Right-hand arm of a wheelchair: the load-bearing part inside a plastic cover. u runs from the pivot along the arm, v across it and up, height outward from the inner face.

- Pivot hub: 36 mm boss, 72 mm flange on the inner face, four M6 at radius 29.
- A fixed 16 mm stop pin at radius 70 limits the swing to 75°; arm down, it lies at −50° from the arm line and pushes with 1,700 N.
- Hand control centre: u = 500. Its shells screw on at radius 38 around it (110°, 230°, −10°) and at (408, ±17).
- Latch on the inner face: M5 at u 216 and 236, v ±8.
- Armrest on the inner face: M6 at (362, 36), (316, 36), (320, 10), (336, 0), (308, −12). A 6 mm hole at (359, −17) is spare: nothing screws into it.
- Cover: screws at (222, ±37), (383, ±14). Inside, a rounded ridge 31 high and ±49 wide runs along the arm and on over the pivot, where it narrows to ±29. Beside the ridge, the cover is 15 high out to radius 135.
- Cable clips on the outer face: M4 at (118, −12), (190, −9), (448, −9).
- The left-hand arm is this part's mirror image. Lowered, both rise forward at 40°. The left hand control has a push-button 16 mm across, which passes through a 25 mm hole at the control's centre, and a switch board on a level seat 42 mm straight above that centre, with two M3 at 17 mm to either side. The right-hand arm has the same seat and holes, and leaves them empty.

The rider may push 250 N outward at the control. Outdoors; 500 a year.

The sideways push sets the section. A plain 8 mm plate, 90 mm wide, would bend about 18 mm over the 390 mm from the control to the root. Two ribs at v = ±25, up to 26 mm high and inside the cover, make the root twelve times stiffer. Stress there is 97,500 / 2,450 = 40 MPa. It peaks nearer the pivot, at u = 60 beside the thick root, where the ribs are only 23 mm high: 110,000 / 2,100 = 52 MPa, about a third of the 150 MPa or more at which A356-T6 yields.

Ribs, bosses and a thick root in one piece suit a casting. Gravity die casting in A356, aged to T6, pays at 500 a year. Walls have draft, and the ribs fall away toward the control as the moment does.

The root is 14.5 mm thick, milled to an 11 mm seat for the hub's screws. A curved slot, 16.5 mm wide, is milled round the pivot, and its two ends are the stops: 1,700 N on 16 × 8 mm is 13 MPa.

Armrest screws get 12 mm bosses for thread length. The inner face stays flat for hub, latch and armrest. The part is powder coated. The hub's boss has only 0.05 mm of play in its bore, less than the coat takes up, so the bore, both faces that clamp the hub, the slot and the threads are masked.

CAD program (CadQuery, mm):

```python
"""Arm core."""

import math
import cadquery as cq

SIDES = -1, 1
CLEAR = {3: 3.4, 4: 4.5, 5: 5.5, 6: 6.6, 8: 9, 10: 11}
STOCK = 1.5  # castings
STOP_R = 70
STOP_ANGLE = -10
STOP_D = 16
ARM_HUB_D = 36
ARM_BOLT_R = 29
LATCH_SCREWS = [(u, s * 8) for u in (216, 236) for s in SIDES]
ARM_ANGLE = 40
ARM_L = 500
ARM_SWING = 75
CORE_T = 8
ROOT_R, ROOT_T, HUB_SEAT_R, HUB_SEAT_T, REST_BOSS_T = 58, 14.5, 37, 11, 12
ARM_RIB_V, ARM_RIB_T, ARM_RIB = 25, 8, [(32, 0), (35, 21, 4), (90, 26, 60), (250, 26, 200), (388, 10, 2), (389, 0)]  # u, height
COVER_SCREWS = [(u, s * v) for u, v in ((222, 37), (383, 14)) for s in SIDES]
NECK_SCREWS = [(408, s * 17) for s in SIDES]
REST_SCREWS = [(362, 36), (316, 36), (320, 10), (336, 0), (308, -12)]
SPARE_HOLE = (359, -17)
POD_SCREW_R = 38
POD_SCREW_ANGLES = (150, 270, 30)
CORE_TOP = 42
PAD_SCREW = 17
CORD_D = 4
CLIP_REACH = 7
ARM_CLIPS = (190, 448)
COUPLING_D = 10
COUPLING_U = 118


def polar(r, angle, about=(0, 0)):
    return about[0] + r * math.cos(math.radians(angle)), about[1] + r * math.sin(math.radians(angle))


def turned_by(point, angle, about=(0, 0)):
    """A point of a frame that stands at about and is turned by angle."""
    return polar(point[1], angle + 90, polar(point[0], angle, about))


def slope(angle):
    return math.tan(math.radians(angle))


def outline(plane, corners):
    """A closed wire on plane through corners (x, y) or (x, y, radius)."""
    wire = cq.Workplane(plane)
    points = [cq.Vector(*c[:2]) for c in corners]
    for i, corner in enumerate(points):
        r = corners[i][2] if len(corners[i]) > 2 else 0
        before = (points[i - 1] - corner).normalized()
        after = (points[(i + 1) % len(points)] - corner).normalized()
        half = before.getAngle(after) / 2
        start = corner + before * (r / math.tan(half))
        wire = wire.lineTo(start.x, start.y) if i else wire.moveTo(start.x, start.y)
        if r:
            middle = corner + (before + after).normalized() * (r / math.sin(half) - r)
            end = corner + after * (r / math.tan(half))
            wire = wire.threePointArc((middle.x, middle.y), (end.x, end.y))
    return wire.close()


def post(points, d, z0, z1, draft=0):
    """Round posts along z, d across at z0, that narrow toward z1 by draft."""
    far, length = d / 2 - abs(z1 - z0) * slope(draft), abs(z1 - z0)
    along = cq.Vector(0, 0, 1 if z1 > z0 else -1)
    return cq.Workplane("XY").newObject([
        cq.Solid.makeCone(d / 2, far, length, cq.Vector(*p, z0), along) if draft
        else cq.Solid.makeCylinder(d / 2, length, cq.Vector(*p, z0), along)
        for p in points
    ])


def drill(holes):
    """Tools for holes (at, along, d, depth) that end in the drill's point."""
    tools = []
    for at, along, d, depth in holes:
        at, along = cq.Vector(*at), cq.Vector(*along)
        tools.append(cq.Solid.makeCylinder(d / 2, depth + 1, at - along, along))
        tools.append(cq.Solid.makeCone(d / 2, 0, 0.3 * d, at + along * depth, along))
    return cq.Workplane("XY").newObject(tools)


POD_UP = 90 - ARM_ANGLE
POD_SCREWS = [polar(POD_SCREW_R, a - ARM_ANGLE, (ARM_L, 0)) for a in POD_SCREW_ANGLES]


def arc_slot(r, start, end, d):
    """The slot that a pin of diameter d sweeps from start to end, with play at its flanks and none at its ends."""
    play = 0.25
    back = math.degrees(play / r)
    start, end, half = start + back, end - back, d / 2 + play
    middle = (start + end) / 2
    return (
        cq.Workplane("XY")
        .moveTo(*polar(r - half, start))
        .threePointArc(polar(r - half, middle), polar(r - half, end))
        .threePointArc(turned_by((r, half), end), polar(r + half, end))
        .threePointArc(polar(r + half, middle), polar(r + half, start))
        .threePointArc(turned_by((r, -half), start), polar(r - half, start))
        .close()
    )


ARM_BOLTS = [polar(ARM_BOLT_R, 45 + 90 * k) for k in range(4)]
POD_AT, CLIP_SCREWS = (ARM_L, 0), [(u, -CLIP_REACH - d / 2) for u, d in ((ARM_CLIPS[0], CORD_D), (ARM_CLIPS[1], CORD_D), (COUPLING_U, COUPLING_D))]
PAD_HOLES = [((*turned_by((s * PAD_SCREW, CORE_TOP), -ARM_ANGLE, POD_AT), CORE_T / 2), (*polar(1, POD_UP + 180), 0), 3, 13) for s in SIDES]
CORE_HALF, NECK_HALF = 45, 42
SWING = STOP_ANGLE - ARM_ANGLE - ARM_SWING, STOP_ANGLE - ARM_ANGLE


def arm_casting():
    """A plate with a thick root and two ribs that stand up into the cover: they carry a rider who leans sideways on the hand control, the "pod" of the names here."""
    top = CORE_TOP + 1
    pod = [(*turned_by(c, -ARM_ANGLE, POD_AT), c[2]) for c in ((-32, top, 4), (28, top, 4), (52, 12, 20), (46, -32, 30), (5, -55, 30))]
    flank = [(ARM_RIB_T, CORE_T / 2), (ARM_RIB_T, CORE_T), (ARM_RIB_T / 2 + 0.2, CORE_T, 3), (ARM_RIB_T / 2 - 0.5, CORE_T + 20)]
    section = [(ARM_RIB_V + v, *rest) for v, *rest in flank + [(-v, *rest) for v, *rest in flank[::-1]]]
    ribs = (
        outline("YZ", section)  # x across the arm, y outward from its inner face, z along the arm
        .extrude(ARM_L)
        .intersect(outline("XZ", ARM_RIB).extrude(CORE_HALF, both=True))
        .mirror("XZ", union=True)
    )
    plate = outline("XY", [(-58, 56, 55), (-90, -8, 40), (-66, -76, 40), (0, -98, 60), (66, -76, 40), (110, -CORE_HALF, 40), (370, -CORE_HALF, 50), (392, -NECK_HALF, 50), (420, -NECK_HALF, 50),
                           *pod[::-1], (420, NECK_HALF, 50), (392, NECK_HALF, 50), (370, CORE_HALF, 50), (110, CORE_HALF, 100), (10, 68, 60)]).extrude(CORE_T, taper=2)
    return (
        plate
        .union(post([(0, 0)], 2 * ROOT_R, CORE_T, ROOT_T, 20))
        .union(post(REST_SCREWS, 15, CORE_T, REST_BOSS_T, 20))
        .union(ribs)
        .cut(post([(0, 0)], 2 * HUB_SEAT_R - 2, ROOT_T, HUB_SEAT_T + STOCK, 20))
        .cut(post([(0, 0)], ARM_HUB_D - 2 * STOCK, ROOT_T, 0, 3))
        .cut(post([POD_AT], 25, CORE_T, 0, 3))
    )


def make_arm_core():
    # the seat of the switch board's spacers, used only on the left-hand arm
    pod_plane = cq.Plane(origin=(*POD_AT, 0), xDir=(*polar(1, -ARM_ANGLE), 0), normal=(0, 0, 1))
    seat = cq.Workplane(pod_plane).center(0, CORE_TOP + 5).rect(76, 10).extrude(CORE_T)
    return (
        arm_casting()
        .cut(post([(0, 0)], 2 * HUB_SEAT_R, HUB_SEAT_T, ROOT_T))
        .cut(post([(0, 0)], ARM_HUB_D + 0.05, 0, HUB_SEAT_T))
        .cut(arc_slot(STOP_R, *SWING, STOP_D).extrude(CORE_T))
        .cut(seat)
        .cut(post(ARM_BOLTS, CLEAR[6], 0, HUB_SEAT_T))
        .cut(post([*REST_SCREWS, SPARE_HOLE], 6, 0, 30))
        .cut(post(LATCH_SCREWS, CLEAR[5], 0, CORE_T))
        .cut(post(COVER_SCREWS + NECK_SCREWS + POD_SCREWS + CLIP_SCREWS, 4, 0, CORE_T))
        .cut(drill(PAD_HOLES))
    )


result = make_arm_core()
```
